- Holds the driven end of a ball screw that swings a boom, and pivots with it. 60 a year.
- Datum: the pivot axis, which crosses the screw's axis at 90°. Two 25 mm pins hold it there, in flanged bushes of 32 mm outside diameter with 3.5 mm flanges, between plates 140 mm apart.
- Inside, in line: a coupling 66 mm across and 68 long, whose clamp screws need a key from the side; a lock nut 45 x 18 mm; a bearing pair 30 x 62 x 30 mm.
- Gearbox flange: 130 mm square, 110 pilot 19 mm long, four M8 on a 145 circle. Gearbox and motor are 252 mm long and may reach 305 mm behind the pivot.
- A cap with a 3.6 mm spigot and four M8 on an 84 circle closes the front. The spigot enters 3 mm and presses the bearings, which leaves 0.6 mm between cap and housing.
- Thrust: 5.4 kN, 16 kN at peak, both ways.

The gearbox flange is 130 mm square, and with two bush flanges that makes 137 mm between the plates. So the housing is a length of bright 130 mm square C45 bar, whose outside needs no machining.

Its 150 mm length follows the parts inside: 25 mm for pilot and gap, 68 for the coupling, 6 of gap, 18 for the nut, 30 for the bearings and 3 for the cap. It is bored from both ends: 110 and 70 mm at the back, 62 mm at the front. A 50 mm bore between them leaves the shoulder that takes the push.

The pivot bore is 30 mm behind the middle. The motor's tail then reaches 45 + 252 = 297 mm; with the pivot in the middle it would reach 327. Both seats are bored in one pass to keep them in line. Four plugged M20 holes in one side give access to the coupling's screws. A clamp screw passes beside the 22 mm shaft, about 23 mm off the ball screw's axis, and a hole that points at the axis would open only 9 mm to each side of it. So the holes lie 23 mm off the axis. Each screw has one on either side: where it passes when its head faces the holes depends on the make of hub, and the two hubs face opposite ways. The exact offset is on the coupling maker's drawing; the holes' 18.5 mm core lets a 6 mm key through up to 5 mm off their middle.

CAD program (build123d, mm):

```python
"""Screw housing.

The origin is the block's middle, and z runs forward along the screw. The pivot axis lies along y at z = -30.
"""

from math import cos, radians, sin
from build123d import *

SERVO = 130
SERVO_PILOT = 110
SERVO_PCD = 145
COUPLING_BORE, COUPLING_END, COUPLING_SCREWS = 70, 20, (-38, 4)
COUPLING_SCREW_Y = 23  # the clamp screws pass beside the shaft, this far off its axis
HOUSING_L = 150
HOUSING_BORE = 50
THRUST_D = 62
THRUST_W = 30
CAP_SPIGOT = 3
THRUST_PCD = 84
THRUST_X, HOUSING_THREAD, PILOT_DEPTH = HOUSING_L / 2 - CAP_SPIGOT, 16, 20
BUSH_D = 32
TRUNNION_BACK = 30  # behind the housing's middle, so that the motor's tail stays within 305 of the pivot
COARSE = {5: 0.8, 6: 1, 8: 1.25, 10: 1.5, 12: 1.75, 14: 2, 16: 2}
RIGHT, LEFT, BACK, FRONT, UP, DOWN = (1, 0, 0), (-1, 0, 0), (0, 1, 0), (0, -1, 0), (0, 0, 1), (0, 0, -1)


def at(x=0, y=0, z=0, up=UP, along=None):
    """A place whose z points up and whose x points along; on an upright face y is the height."""
    return Location(Plane((x, y, z), along or {RIGHT: BACK, LEFT: FRONT, BACK: LEFT}.get(up, RIGHT), up))


def polar(r, angle):
    return r * cos(radians(angle)), r * sin(radians(angle))


def circle(pcd, count, first=0):
    return [polar(pcd / 2, first + k * 360 / count) for k in range(count)]


def boss(d, z0, z1, places=((0, 0),), mode=Mode.ADD):
    with Locations(*places):
        with Locations((0, 0, (z0 + z1) / 2)):
            Cylinder(d / 2, z1 - z0, mode=mode)


def pocket(d, z0, z1, places=((0, 0),)):
    boss(d, z0, z1, places, Mode.SUBTRACT)


def holes(d, places=((0, 0),)):
    with Locations(*places):
        Hole(d / 2)


def tapped(d, depth, places, pitch=None):
    """Blind threads, each with its core hole three pitches deeper."""
    pitch = pitch or COARSE[d]
    pocket(d, -depth, 0, places)
    pocket(d - pitch, -depth - 3 * pitch, 0, places)


SERVO_SCREWS, THRUST_SCREWS = circle(SERVO_PCD, 4, 45), circle(THRUST_PCD, 4, 45)

end = HOUSING_L / 2
with BuildPart() as housing:
    Box(SERVO, SERVO, HOUSING_L)
    holes(HOUSING_BORE)
    pocket(THRUST_D, THRUST_X - THRUST_W, end)
    pocket(COUPLING_BORE, -end, COUPLING_END)
    pocket(SERVO_PILOT, -end, PILOT_DEPTH - end)  # for the gearbox's pilot
    holes(BUSH_D, [at(z=-TRUNNION_BACK, up=BACK)])
    mouths = [e for e in housing.edges().filter_by(GeomType.CIRCLE) if abs(e.arc_center.Z) > end - 1 or abs(e.arc_center.Y) > SERVO / 2 - 1]
    chamfer(mouths, 0.5)
    pocket(20, 0, SERVO, [at(0, y, z, LEFT) for y in (-COUPLING_SCREW_Y, COUPLING_SCREW_Y) for z in COUPLING_SCREWS])  # M20 x 1.5, for the coupling's clamp screws, on either side
    tapped(8, HOUSING_THREAD, [at(x, y, end) for x, y in THRUST_SCREWS] + [at(x, y, -end, DOWN) for x, y in SERVO_SCREWS])

result = housing.part
```
